Design the springy carrier of a 0.9 g dragonfly that circles 3.7 times a second outdoors and should bob at 3 to 6 Hz. Put zero where the carrier leaves the top of a turning disc, with z up and the shaft's axis at x -4.5, y 11.1: it is glued into a well 3 mm deep, 2.85 mm long and 1.2 mm wide, which runs from there towards x -2.2, y -0.9, and into a 0.45 mm groove in the belly from (-44.6, 15.0, 29.3) to (-40.4, 14.3, 38.3), open towards +y. The figure pulls outward with 27 mN and down with 9 mN, gusts may raise the moment at the disc to 2 mN m, one wing reaches back to (15, -24, 5), a thumb must reach the disc's middle, and 3,000 are needed a year.

Hard stainless spring wire flexes without setting and needs no coating outdoors. At 0.4 mm it fits the groove. With 120 mm free, a straight cantilever would have 3EI/L³ = 0.41 N/m and swing at 3.4 Hz under 0.9 g; the arched shape is stiffer, by my estimate 4.5 Hz. The worst moment gives 32M/πd³ = 320 MPa at the root.

The direct way to the belly is only about 56 mm, too short and stiff, so the wire takes a detour. It rises from the disc, passes about 11 mm from the shaft's axis, arches out on the side away from the wing and comes back to the belly. Three bends of 15 mm radius make this arch.

The program draws the wire as it sits under the figure's weight. Bent to that shape, it would let the dragonfly hang about 7 mm too low. So it is bent to its unloaded shape, for which the program lists the differences in WIRE_FREE: 7° less bend at the knee just above the disc, 1° less at each of the first two 15 mm bends and 4° less at the third.

The ends have tight 0.8 mm bends. A hairpin with legs 2.4 mm apart keys in the well, where a single straight leg could turn in its glue. At the other end nearly 7 mm lie straight along the groove.

The part in build123d (millimetres):

```python
"""Wire."""

from math import radians, tan
from build123d import *

SHAFT_OUT = 10.5
BASE_H = 60
HUB_FLOOR = 1.5
ROOT_RADIUS, ROOT_ANGLE = 12, -68
WELL_DEPTH = 3
DISC_Z = BASE_H + SHAFT_OUT + HUB_FLOOR
FIGURE_AT, FIGURE_YAW, FIGURE_PITCH, FIGURE_ROLL = (-39, 0.5, 105.5), -9.5, -64.5, 84.5
GROOVE_Z = -3.2
FIGURE = Pos(FIGURE_AT) * Rot(Z=FIGURE_YAW) * Rot(Y=FIGURE_PITCH) * Rot(X=FIGURE_ROLL)
WIRE_D, WIRE_BEND, KNEE_H = 0.4, 0.8, 1
HAIRPIN_W, HAIRPIN_SUNK, ARCH_R = 2.4, 0.4, 15
RISE_CORNER, ARCH_CORNER = (-19, -16, 95), (5, 60, 70)
BELLY_CORNER, TIP_FROM, TIP_TO = (10, 0, -28), -3, 5  # in the figure's frame
# The wire is drawn as it sits under the figure. Unloaded, its bends (from the hairpin on) differ by these degrees, which takes up 7 mm of sag
WIRE_FREE = [0, 0, -7, -1, -1, -4, 0]
DISC = Location((0, 0, DISC_Z), (0, 0, ROOT_ANGLE))
HAIRPIN_Z = WIRE_D / 2 - WELL_DEPTH


def at(frame, *point):
    """A point of a frame, in the product's coordinates."""
    return (frame * Pos(point)).position


WIRE_ROOT = at(DISC, ROOT_RADIUS, 0, 0)
WIRE_CORNERS = [
    at(DISC, ROOT_RADIUS, -HAIRPIN_W, -HAIRPIN_SUNK), at(DISC, ROOT_RADIUS, -HAIRPIN_W, HAIRPIN_Z), at(DISC, ROOT_RADIUS, 0, HAIRPIN_Z),
    at(DISC, ROOT_RADIUS, 0, KNEE_H), Vector(RISE_CORNER), Vector(ARCH_CORNER),
    at(FIGURE, *BELLY_CORNER), at(FIGURE, TIP_FROM, 0, GROOVE_Z), at(FIGURE, TIP_TO, 0, GROOVE_Z)]
WIRE_RADII = [WIRE_BEND, WIRE_BEND, WIRE_BEND, ARCH_R, ARCH_R, ARCH_R, WIRE_BEND]


def bent_path(corners, radii):
    """Straights through the corners, with a bend of the given radius at each inner one."""
    with BuildLine() as path:
        start = corners[0]
        for before, corner, after, radius in zip(corners, corners[1:], corners[2:], radii):
            way_in, way_out = (corner - before).normalized(), (after - corner).normalized()
            setback = radius * tan(radians(way_in.get_angle(way_out) / 2))
            Line(start, corner - way_in * setback)
            start = corner + way_out * setback
            TangentArc(corner - way_in * setback, start, tangent=way_in)
        Line(start, corners[-1])
    return path.wire()


path = bent_path([corner - WIRE_ROOT for corner in WIRE_CORNERS], WIRE_RADII)
with BuildPart() as wire:
    with BuildSketch(Plane(path @ 0, z_dir=path % 0)):
        Circle(WIRE_D / 2)
    sweep(path=path)

result = wire.part
```
